You have the outer half of a toy robot's right arm: round shoulder, bent elbow, closed fist. Origin: where the shoulder axis crosses the plane between the halves. Z points toward the body, X backward, Y up.

The inner half meets it at Z 0. Two 2.3 mm tapping screws, 6 mm long, come from that side at (1.5,-21.5) and (-6,-36.5); their seats for this half lie at Z 3 and Z 2, in sockets 4.7 mm across. At (0,15) the inner half has a 2.05 mm locating hole.

A coloured oval, 15.4 by 20.6 mm, centred at (0,0.3), shows in the shoulder's outer face. It goes in from inside and has a flange 1.2 mm wider all round.

A wrist band in two halves, 23.05 mm inside and 6.2 wide, sits at (-13,-43.5), where the forearm leans 44 degrees forward.

Children lift the arm by the fist and drop the toy. 60,000 a year.

Lifting by the fist takes little force; falls decide. A shell in ABS, 1.8 mm thick and closed but for a gap in the fist, is tough enough with that gap's corner rounded, and takes its colour from the material. Split on the arm's middle plane, the half comes out of a simple two-part tool with 1 degree of draft on the shell and 0.6 on the posts, the pin and the oval's opening. With none, the last two would drag on the tool.

Two cored posts, 4.6 mm across, cross the joint by 3 and 2 mm into the sockets of the other half, so they locate the arm as well as holding it. The shoulder has no screw, so a 1.8 mm pin there keeps the edges in line.

The oval's opening is at least 0.1 mm larger all round and widens inward, where the oval comes from, with a low raised rim that hides the joint. The oval's flange bears on the wall from inside, so it cannot be pulled out.

At the wrist a plain cuff of 11.5 mm radius carries the band. Three ribs at the elbow suggest a joint that doesn't move. The fingers are moulded shut on the fist, with no thin tips to break; the thumb is on the inner half. If the hollow followed only the fist, the fingers would be solid and up to 4 mm thick at their ends, over twice the wall, and would sink as they cool. So it runs into each finger, and leaves 1.8 mm at its end and at least 1.5 mm at its sides.

The gap between thumb and forefinger goes right through this half's wall, 4.8 mm long at the joint and 3.6 mm deep. In a sharp corner there a fall could start a crack, so the corner is rounded to a radius of 0.5 mm.

The part in FreeCAD (millimetres):

```python
"""Right arm outer."""

import math
import FreeCAD as App
import Part
from FreeCAD import Vector

WALL = 1.8
THIN = 1.2  # ribs, flanges and small covers
DRAFT, RIB_DRAFT = 1.0, 0.6
SEAM = 0.05  # each half shell's rim stands back by this, so that its bosses meet first
SNUG = 0.05  # between mouldings that lie on each other
LEAD_IN = 0.3  # chamfer at the mouth of a bore
SCREW_PILOT, SCREW_BOSS = 1.8, 4.6
DRUM_R, DRUM_BACK = 18.4, -14
CAP_AT, CAP_TILT, CAP_OVAL = (0, -1, 8.3), 11, (10.8, 14.5)
INSERT_OVAL = (7.7, 10.3)
ARM = [(0, -7, -8, 12.4, 6.5), (1.2, -16, -4, 12.8, 9.4), (1.5, -24, 10, 13.1, 12.5), (-0.8, -30.5, 26, 13.1, 13.1),
       (-6.5, -37, 40, 12.2, 12.2), (-12, -42.5, 44, 11, 11), (-17, -47.6, 44, 10.4, 10.4)]
ELBOW_RIBS = [(1.4, -24.2, 10), (0.5, -27.6, 18), (-1, -30.9, 26)]
WRIST, FOREARM = (-13, -43.5, 0), 44  # the band's middle, and the forearm's lean
CUFF_R = 11.5
BAND_W = 6.2
FIST = [(-21.5, -6, 6, -4, 4, 2.4), (-19.5, -9.3, 9.3, -7, 7, 2.4), (-15, -11.3, 11.3, -9.8, 9.8, 2.4), (-9, -11.5, 11.5, -10.4, 10.4, 2.4), (-2, -9.4, 9.4, -9, 9, 2.2)]
FINGERS = [(-7.9, 8), (-2.7, 9.4), (2.7, 9.4), (7.9, 8)]  # place across the fist, and radius
KNUCKLES = -14.5  # from the wrist
NOTCH_R = 0.5  # in the corner of the gap beside the thumb, against cracks
ARM_SCREWS = [(1.5, -21.5, 3), (-6, -36.5, 2)]
ARM_DOWEL = (0, 15)

X, Y, Z = Vector(1, 0, 0), Vector(0, 1, 0), Vector(0, 0, 1)
CAP = App.Placement(Vector(*CAP_AT), App.Rotation(X, -CAP_TILT))
HAND = App.Placement(Vector(*WRIST), App.Rotation(Z, -FOREARM))


def placed(shape, place):
    return shape.transformed(place.toMatrix())


def spline(points, start, end):
    """A cubic spline that passes the points at parameters 0, 1, 2...; start and end are its derivatives there."""
    last = len(points) - 1
    bends = [(points[1] - points[0] - start) * 6]
    bends += [(a - b * 2 + c) * 6 for a, b, c in zip(points, points[1:], points[2:])]
    bends.append((end - points[-1] + points[-2]) * 6)
    # solve the tridiagonal system for the second derivatives
    pivots = [2.0]
    for i in range(1, last + 1):
        bends[i] = bends[i] - bends[i - 1] * (1 / pivots[-1])
        pivots.append((4 if i < last else 2) - 1 / pivots[-1])
    bends[last] = bends[last] * (1 / pivots[last])
    for i in range(last - 1, -1, -1):
        bends[i] = (bends[i] - bends[i + 1]) * (1 / pivots[i])
    poles = [points[0], points[0] + start * (1 / 3)]
    poles += [points[i] - bends[i] * (1 / 6) for i in range(1, last)]
    poles += [points[-1] - end * (1 / 3), points[-1]]
    curve = Part.BSplineCurve()
    curve.buildFromPolesMultsKnots(poles, [4] + [1] * (last - 1) + [4], [float(k) for k in range(last + 1)], False, 3)
    return curve.toShape()


def section(y, x0, x1, z0, z1, n, slope):
    """The outline at height y: x0 to x1 wide on the parting, z0 to z1 deep. n: 2 an ellipse, 3 full. Both halves lean in by slope."""
    x, half, edges = (x0 + x1) / 2, (x1 - x0) / 2, []
    for high in (z1, z0):
        inward = min(slope * abs(high), 0.6 * half)
        turns = [k * math.pi / 400 for k in range(401)]
        rise = [abs(math.sin(t)) ** (2 / n) if 0 < k < 400 else 0 for k, t in enumerate(turns)]
        fine = [(x + (half - inward * r) * math.copysign(abs(math.cos(t)) ** (2 / n), math.cos(t)), y, high * r) for t, r in zip(turns, rise)]
        run = [0]
        for a, b in zip(fine, fine[1:]):
            run.append(run[-1] + math.dist(a, b))
        points = [Vector(*fine[0])]
        for k in range(1, 12):
            s = run[-1] * k / 12
            i = max(j for j, length in enumerate(run) if length <= s)
            a, b = Vector(*fine[i]), Vector(*fine[i + 1])
            points.append(a + (b - a) * ((s - run[i]) / (run[i + 1] - run[i])))
        points.append(Vector(*fine[-1]))
        start, end = (Vector(-inward, 0, way * high).normalize() * (run[-1] / 12) for way in (1, -1))
        edges.append(spline(points, start, end))
    return Part.Wire(edges)


def even(rows, count):
    """Rows at even steps, on curves that pass through the given ones and never overshoot them."""
    steps = [math.hypot(b[0] - a[0], max(abs(v - u) for u, v in zip(a[1:5], b[1:5]))) for a, b in zip(rows, rows[1:])]
    rates = [[(v - u) / h for u, v in zip(a, b)] for a, b, h in zip(rows, rows[1:], steps)]
    slopes = [rates[0], *([2 * p * q / (p + q) if p * q > 0 else 0 for p, q in zip(a, b)] for a, b in zip(rates, rates[1:])), rates[-1]]
    out = []
    for i in range(count):
        s, k = i * sum(steps) / (count - 1), 0
        while k < len(steps) - 1 and s > steps[k]:
            s, k = s - steps[k], k + 1
        t, h = s / steps[k], steps[k]
        out.append([(1 + 2 * t) * (1 - t) ** 2 * a + t * (1 - t) ** 2 * h * p + t * t * (3 - 2 * t) * b + t * t * (t - 1) * h * q
                    for a, b, p, q in zip(rows[k], rows[k + 1], slopes[k], slopes[k + 1])])
    return out


def body(rows, inset=0.0, count=14):
    """A smooth solid along Y through rows (y, x0, x1, z0, z1, n); its skin lies inset under the one that the rows give."""
    rows, wires = even(rows, count), []
    for k, (y, x0, x1, z0, z1, n) in enumerate(rows):
        a, b = rows[max(k - 1, 0)], rows[min(k + 1, count - 1)]
        leans = [math.atan2((b[i] - a[i]) * way, b[0] - a[0]) for i, way in ((1, -1), (2, 1), (3, -1), (4, 1))]
        mean = sum(leans) / 4
        d0, d1, d2, d3 = (inset * (1 - math.sin(mean) * math.sin(t)) / math.cos(t) for t in leans)
        steep = min(1 / math.cos(max(map(abs, leans[:2]))), 4)
        wires.append(section(y + inset * math.sin(mean), x0 + d0, x1 - d1, z0 + d2, z1 - d3, n, lean(steep, DRAFT)))
    return Part.makeLoft(wires, True, False, False, 8)


def lean(height, degrees=RIB_DRAFT):
    return abs(height) * math.tan(math.radians(degrees))


def peg(x, y, d, z0, z1, draft=RIB_DRAFT):
    """A round boss or core pin at x, y: d across at z0, and wider by its draft at z1."""
    end = d / 2 + math.copysign(lean(z1 - z0, abs(draft)), draft)
    return Part.makeCone(d / 2, end, abs(z1 - z0), Vector(x, y, z0), Vector(0, 0, z1 - z0))


def lead_in(x, y, d, z, way):
    """The chamfer at z of a bore d across that opens toward way."""
    return peg(x, y, d - LEAD_IN, z - way * 1.5 * LEAD_IN, z + way * LEAD_IN / 10, 45)


def egg(at, long, wide):
    """A spheroid with semi-axes long and wide; its axis lies along X."""
    arc = Part.Ellipse(Vector(0, -wide, 0), Vector(long, 0, 0), Vector(0, 0, 0)).toShape(-math.pi / 2, math.pi / 2)
    axis = Part.makeLine(Vector(long, 0, 0), Vector(-long, 0, 0))
    spheroid = Part.Face(Part.Wire([arc, axis])).revolve(Vector(0, 0, 0), X, 360)
    return spheroid.translated(Vector(*at))


def polygon(points):
    """A face through points."""
    return Part.Face(Part.makePolygon([Vector(*p) for p in points + points[:1]]))


def post(x, y, z, way, length):
    """The cored boss that takes a screw coming from the side way (1 or -1); its end face is at z."""
    boss = peg(x, y, SCREW_BOSS, z, z - way * length)
    return boss.cut(peg(x, y, SCREW_PILOT, z, z - way * length, -RIB_DRAFT)).cut(lead_in(x, y, SCREW_PILOT, z, way))


def ellipse_on(place, y, half_x, half_y, z):
    """An ellipse that is longer along Y."""
    ellipse = Part.Ellipse(Vector(0, y + half_y, z), Vector(-half_x, y, z), Vector(0, y, z))
    return placed(Part.Wire([ellipse.toShape()]), place)


def drum(inset):
    """The shoulder: a barrel that ends in a cone and a leaning oval face."""
    barrel = peg(0, 0, 2 * (DRUM_R - inset), 0, DRUM_BACK + inset, -DRAFT).fuse(peg(0, 0, 2 * (DRUM_R - inset), 0, 14, -DRAFT))
    wide, high = (half - 0.3 * inset for half in CAP_OVAL)
    cone = Part.makeLoft([ellipse_on(CAP, 0, wide, high, -inset), ellipse_on(CAP, 5.5, wide + 38, high + 36, -26 - inset)], True, True)
    return barrel.common(cone)


def sleeve(inset):
    rows = [placed(section(0, inset - r, r - inset, inset - r, out - inset, 2, lean(1, DRAFT)),
                   App.Placement(Vector(x, y, 0), App.Rotation(Z, -tilt))) for x, y, tilt, r, out in ARM]
    return Part.makeLoft(rows, True, False, False, 8)


def arm_body(inset=0.0):
    return drum(inset).fuse([sleeve(inset), placed(body(FIST, inset, 9), HAND)])


def ring_of(profile, place):
    """A profile of (radius, y) turned round the Y axis of a place."""
    ring = polygon(profile).revolve(Vector(0, 0, 0), Y, 360)
    return placed(ring, place * App.Placement(Vector(0, 0, 0), App.Rotation(Y, 90)))


def fist_notch():
    """The gap between thumb and forefinger."""
    notch = polygon([(-16, -9.5, -1), (-16, -15, 4.2), (-16, -15.5, -1)]).extrude(Vector(12, 0, 0))
    notch = notch.makeFillet(NOTCH_R, [e for e in notch.Edges if e.CenterOfMass.z > 4])
    return placed(notch, HAND)


def arm_shell():
    arm = arm_body()
    ribs = []
    for x, y, tilt in ELBOW_RIBS:
        turn = App.Rotation(Z, -tilt) * App.Rotation(Y, 90) * App.Rotation(X, 90)
        ribs.append(placed(Part.makeTorus(12.4, 1.3), App.Placement(Vector(x, y, 0), turn)))
    arm = arm.fuse(ribs)
    half = BAND_W / 2
    arm = arm.fuse(ring_of([(9.5, -half - 1.6), (CUFF_R, -half - 1), (CUFF_R, half + 0.3), (9.5, half + 1.3)], HAND))
    for across_fist, radius in FINGERS:
        arm = arm.fuse(placed(egg((across_fist, KNUCKLES, 0), 3.7, radius), HAND))
    arm = arm.cut(arm_body(WALL))
    # the hollow runs into the fingers
    return arm.cut([placed(egg((across_fist, KNUCKLES, 0), 3.7 - WALL, radius - WALL), HAND) for across_fist, radius in FINGERS])


def insert_prism(grow):
    outline = ellipse_on(App.Placement(), 0.3, INSERT_OVAL[0] + grow, INSERT_OVAL[1] + grow, 0)
    return Part.Face(outline).extrude(Vector(0, 0, 20))


def insert_opening():
    """Narrowest at the outer face; its draft widens it toward the inside, where the insert comes from."""
    top = 11  # just above the rim
    ends = [ellipse_on(App.Placement(), 0.3, *(half + 2 * SNUG + lean(top - z) for half in INSERT_OVAL), z) for z in (0, top)]
    return Part.makeLoft(ends, True, True)


def cap_layer(z0, z1):
    return placed(Part.makeBox(60, 60, z1 - z0, Vector(-30, -30, z0)), CAP)


def make_left_arm_outer():
    half = arm_shell().common(Part.makeBox(120, 120, 40, Vector(-60, -90, SEAM)))
    half = half.fuse(insert_prism(THIN).common(cap_layer(-0.5, 0.6)))  # rim round the insert
    half = half.cut([insert_opening(), fist_notch()])
    posts = [post(x, y, -z, -1, 20) for x, y, z in ARM_SCREWS] + [peg(*ARM_DOWEL, 3.6, SEAM, 20)]
    skin = arm_body(WALL / 2)  # bosses end inside the wall
    half = half.fuse([boss.common(skin) for boss in posts])
    half = half.fuse(peg(*ARM_DOWEL, 1.8, SEAM, -2.5, -RIB_DRAFT))
    return half.removeSplitter()


piece = make_left_arm_outer()

result = piece.mirror(Vector(0, 0, 0), Z)
Part.show(result)
```
